This part closes the rear of an air cylinder and feeds vacuum, or blow-off air at 0.6 MPa, to a hollow rod. Depths are from its joint face with the cylinder body.

The body is 24 x 15 mm and bolts to a flat bracket, which the cap must not touch. It has two M3 threads, 18 mm apart on the wide axis, with 4.8 mm of full thread. Round 4 mm switches slide in from behind, along lines 6.5 and 5.3 mm off the axes.

A rod cover enters with a 10.35 mm spigot, 4.6 mm deep, and bears there with up to 166 N: 51 N of air and 115 N as the piston lands. Its flange, 11.6 mm across, lies between 0.1 and 1.3 mm deep. The cap and its screws must never clamp it: it is there to stop the cover on the body when blow-off air alone pushes, with 43 N. An 8.5 x 1 mm O-ring in a groove round the spigot, 2.2 to 3.6 mm deep, must seal in the cap. A U-cup lies in a 7 mm pocket in the spigot's end, lips toward the cap, which must keep it in and leave the lips open to the air.

The 3.96 mm rod reaches 17 mm deep. The hose fitting is M5 with a 4 mm stud. We need 6,000 a year.

The switches must pass through, so the cap is sawn from a grooved 6063-T6 extrusion and hard anodised. At 23.5 x 14.5 mm it lies 0.25 mm inside the body on every side and stays off the bracket, if it is squared to the body as its screws are tightened: their 3.4 mm holes let it turn 1.3 degrees, which would bring a corner out by the whole 0.25 mm.

From the joint face the bore steps down. A recess of 11.7 x 1.4 mm leaves the flange 0.1 mm free on each face. A 10.4 mm seat, flared to 10.8 mm at its mouth to let the O-ring in, ends in a floor at 4.6 mm, which takes the 166 N and keeps the U-cup in its pocket. The floor's opening is chamfered to 5 mm, so air gets between the lips. Behind it a 4.5 mm room runs to 20 mm deep, 3 mm past the rod, and the M5 port enters it from the end face.

The cap is 32 mm long. Counterbores 6 mm deep leave 26 mm under the heads, so M3 x 30 screws enter the body by 4 mm. At 6.5 mm across, the counterbores break through the narrow sides, which does no harm.

The part in CadQuery (millimetres):

```python
"""Cap. It stands on its end face at z = 0; the joint face, from which depths are counted, is on top at z = 32."""

from math import copysign, radians, sqrt, tan
import cadquery as cq

STROKE = 10
EDGE = 0.2  # broken edges
SEAL_LEAD, SEAL_LEAD_ANGLE = 0.2, 60  # a side, and the whole cone: wherever a seal enters a bore
M5, M5_PITCH, M5_CORE = 5, 0.8, 4.2
TAP_LEAD = 2
CAP_W, CAP_D, CAP_L = 23.5, 14.5, 22 + STROKE
CORNER_R = 0.5
GROOVE_D, GROOVE_MOUTH, GROOVE_LIP_R = 4.2, 3.6, 0.3
GROOVE_X, GROOVE_Y = 6.5, 5.3
PORT_THREAD = 4.5  # full thread for a fitting's 4 mm stud; the core hole runs on into the bore
PORT_TAP = PORT_THREAD + TAP_LEAD * M5_PITCH
SEAT_D = 10.4  # for the rod cover's spigot
TIE_PITCH = 18
TIE_HOLE_D = 3.4
TIE_CBORE_D, TIE_CBORE_DEPTH = 6.5, 6  # breaks through the narrow faces
ROOM_D, ROOM_L = 4.5, 20  # vacuum room round the rod's tail; its M5 port to ISO 16030 lies in the end face
ROD_SEAL_MOUTH_D = 5  # clears the U-cup's inner lip, and lets the air between the lips
COVER_TAIL = 4.6
FLANGE_D, FLANGE_L = 11.6, 1.2  # stops the cover if blow-off air alone pushes it
FLANGE_PLAY = 0.1  # on both faces and on the diameter: the cap's screws never load the flange
RECESS_D, RECESS_L = FLANGE_D + FLANGE_PLAY, FLANGE_L + 2 * FLANGE_PLAY


def section(width, depth, length):
    """The extruded section with its four switch grooves."""
    left, right = GROOVE_X - GROOVE_MOUTH / 2, GROOVE_X + GROOVE_MOUTH / 2
    neck = GROOVE_Y + sqrt(GROOVE_D**2 - GROOVE_MOUTH**2) / 2
    grooves = (
        cq.Workplane("XY")
        .moveTo(left, depth)
        .lineTo(left, neck)
        .threePointArc((GROOVE_X, GROOVE_Y - GROOVE_D / 2), (right, neck))
        .lineTo(right, depth)
        .close()
        .extrude(length)
        .mirror("YZ", union=True)
        .mirror("XZ", union=True)
    )
    return (
        cq.Workplane("XY")
        .rect(width, depth)
        .extrude(length)
        .edges("|Z")
        .fillet(CORNER_R)
        .cut(grooves)
        .edges("|Z")
        .filter(lambda e: abs(abs(abs(e.Center().x) - GROOVE_X) - GROOVE_MOUTH / 2) < 1e-6)
        .fillet(GROOVE_LIP_R)
    )


def seal_bore(d, mouth, floor):
    """Half the section of a bore between two heights, with a lead-in for seals at its mouth."""
    lead = copysign(SEAL_LEAD / tan(radians(SEAL_LEAD_ANGLE / 2)), floor - mouth)
    return (
        cq.Workplane("XZ")
        .polyline([(0, mouth), (d / 2 + SEAL_LEAD, mouth), (d / 2, mouth + lead), (d / 2, floor), (0, floor)])
        .close()
    )


cap = (
    section(CAP_W, CAP_D, CAP_L)
    .faces(">Z")
    .workplane(origin=(0, 0, 0))
    .cboreHole(ROOM_D, RECESS_D, RECESS_L, ROOM_L)
    .cut(seal_bore(SEAT_D, CAP_L - RECESS_L, CAP_L - COVER_TAIL).revolve(360, (0, 0, 0), (0, 1, 0)))
    .faces(">Z")
    .workplane(offset=-COVER_TAIL, origin=(0, 0, 0))
    .cskHole(ROOM_D, ROD_SEAL_MOUTH_D, 90, ROOM_L - COVER_TAIL)
    .faces("<Z")
    .workplane(origin=(0, 0, 0))
    .cskHole(M5, M5 + 2 * EDGE, 90, PORT_TAP)
    .faces("<Z")
    .workplane(origin=(0, 0, 0))
    .hole(M5_CORE, CAP_L)
    .faces("<Z")
    .workplane(origin=(0, 0, 0))
    .rarray(TIE_PITCH, 1, 2, 1)
    .cboreHole(TIE_HOLE_D, TIE_CBORE_D, TIE_CBORE_DEPTH)
)

result = cap
```
